Job: connect a rotary drive's output to the thin tube that forms a robot's upper arm. The tube must come off again for service. Datum is the drive's mounting face, z = 0; angles count from x.

- Output hub: face at z = 34, Ø64.9 outside, Ø46 recess. Six M4 threads on Ø54, the first at 60°, 9.5 deep. A Ø4 pin at 270° on that circle stands 4 proud.
- Arm tube: Ø92 outside, Ø89 inside, lower end at z = 35. It has six clearance holes for M4 × 6 screws at z = 44, every 60° from 30°, and a hole for a Ø4 pin at 180°, same height.
- Fixed housing: Ø92, ends at z = 31. A stop pin on the hub reaches z = 31.5.

A harness passes up the middle. The joint sees 64 Nm of twist and about 90 Nm of bending. Indoor use; ten a year.

A flat web for the hub and a short spigot inside the tube do the job, and both are round, so I turn the part from 6061 and drill it.

- **Web.** It is 5 thick over the hub's face. An M4 × 12 then has 7 mm of thread in the hub. Six such screws at about 660 N of friction hold 6 × 660 × 0.027 = 107 Nm, against 64.
- **Register.** A Ø65 recess 2 deep centres it on the hub. The part starts at z = 32, 1 mm above the housing and 0.5 above the stop pin.
- **Lip.** A Ø92 lip, 3 high, takes the tube's end and is flush with it.
- **Spigot.** It is Ø88.97 and 14 long, so the screws sit 9 above the lip. Its wall is about 4.5, which is what an M4 × 6 reaches after the tube's 1.5.
- **Screw load.** Bending puts at most 4 × 90 / (6 × 0.089) = 670 N on one radial screw.
- **Clocking.** The tube's pin is pressed into the spigot; the hub's pin has 0.04 of play.

The model, in FreeCAD:

```python
"""Upper arm flange."""

import math
import FreeCAD as App
import Part
from FreeCAD import Vector

SLIP = 0.03  # off the shaft of a pilot
TIGHT, DOWEL_PLAY = 0.02, 0.04  # a dowel's hole is reamed this much under in the piece that keeps it, and this much over in the piece that it clocks
DOWEL_D = 4
LEAD = 0.4  # lead-in chamfer
CLEAR = {2.5: 2.9, 3: 3.4, 4: 4.5, 5: 5.5, 8: 9.0}
SOCKET_DOWEL_ANGLE = 270
BEARING_W = 8  # crossed roller bearing: width
OUTPUT_WEB, OUTPUT_PILOT = 5, 2  # what is screwed to a hub
SHELL_WALL, SHELL_LAP, SHELL_SCREWS, FLANGE_LIP, FLANGE_RIM = 1.5, 14, 6, 3, 4.5
SHELL_DOWEL_L, SHELL_DOWEL_ANGLE = SHELL_WALL + FLANGE_RIM, 180

# Medium drive. z = 0 is the face that it is mounted by, and the output looks to +z.
bore = 60  # of the crossed roller bearing
seat_z = 14  # where that bearing starts
clamp_t = 5
stop_d = 4
hub_pcd, hub_recess, hub_screws = 54, 46, 6  # output face: screw circle, recess, screws

# output side
track_d = bore + 5
race_top = seat_z + BEARING_W
clamp_top = race_top + clamp_t
hub_face = clamp_top + stop_d + 3
output_z = hub_face - OUTPUT_PILOT
hub_start = 90 - 180 / hub_screws  # no screw lies on the y axis

shell_d = 92


def chamfered(*corners):
    """A half section from corners (diameter, z), or (diameter, z, chamfer), as points in the XZ plane."""
    points = [Vector(c[0] / 2, 0, c[1]) for c in corners]
    out = []
    for k, (corner, here) in enumerate(zip(corners, points)):
        sides = (points[k - 1], points[(k + 1) % len(points)])
        out += [here + (side - here).normalize() * corner[2] for side in sides] if len(corner) > 2 else [here]
    return out


def polar(r, angle):
    return r * math.cos(math.radians(angle)), r * math.sin(math.radians(angle))


def circle_of(pcd, count, start=0):
    return [polar(pcd / 2, start + k * 360 / count) for k in range(count)]


def face_hole(d, x, y):
    """A hole down through the web."""
    return Part.makeCylinder(d / 2, OUTPUT_WEB, Vector(x, y, hub_face + OUTPUT_WEB), Vector(0, 0, -1))


def radial_hole(d, depth, angle, z):
    """A hole from the shell's outside toward the axis."""
    x, y = polar(shell_d / 2, angle)
    return Part.makeCylinder(d / 2, depth, Vector(x, y, z), Vector(-x, -y, 0))


# Where the shell starts, and where its screws stand.
start = output_z + FLANGE_LIP
screw_z = start + SHELL_LAP - 5

SHELL_ANGLES = [30 + k * 360 / SHELL_SCREWS for k in range(SHELL_SCREWS)]

spigot = shell_d - 2 * SHELL_WALL - SLIP
inside, web = shell_d - 2 * (SHELL_WALL + FLANGE_RIM), hub_face + OUTPUT_WEB
section = chamfered((track_d, output_z, LEAD), (shell_d, output_z, 0.5), (shell_d, start, 0.3), (spigot, start), (spigot, start + SHELL_LAP, 0.8),
                    (inside, start + SHELL_LAP), (inside, web), (hub_recess, web, LEAD), (hub_recess, hub_face), (track_d, hub_face))

profile = Part.Face(Part.makePolygon(section + [section[0]]))
flange = profile.revolve(Vector(0, 0, 0), Vector(0, 0, 1), 360)

holes = [face_hole(CLEAR[4], x, y) for x, y in circle_of(hub_pcd, hub_screws, hub_start)]
holes += [radial_hole(4, SHELL_WALL + FLANGE_RIM + 1, a, screw_z) for a in SHELL_ANGLES]
holes.append(face_hole(DOWEL_D + DOWEL_PLAY, *polar(hub_pcd / 2, SOCKET_DOWEL_ANGLE)))
holes.append(radial_hole(DOWEL_D - TIGHT, SHELL_DOWEL_L + 1, SHELL_DOWEL_ANGLE, screw_z))

result = flange.cut(holes)
Part.show(result)
```
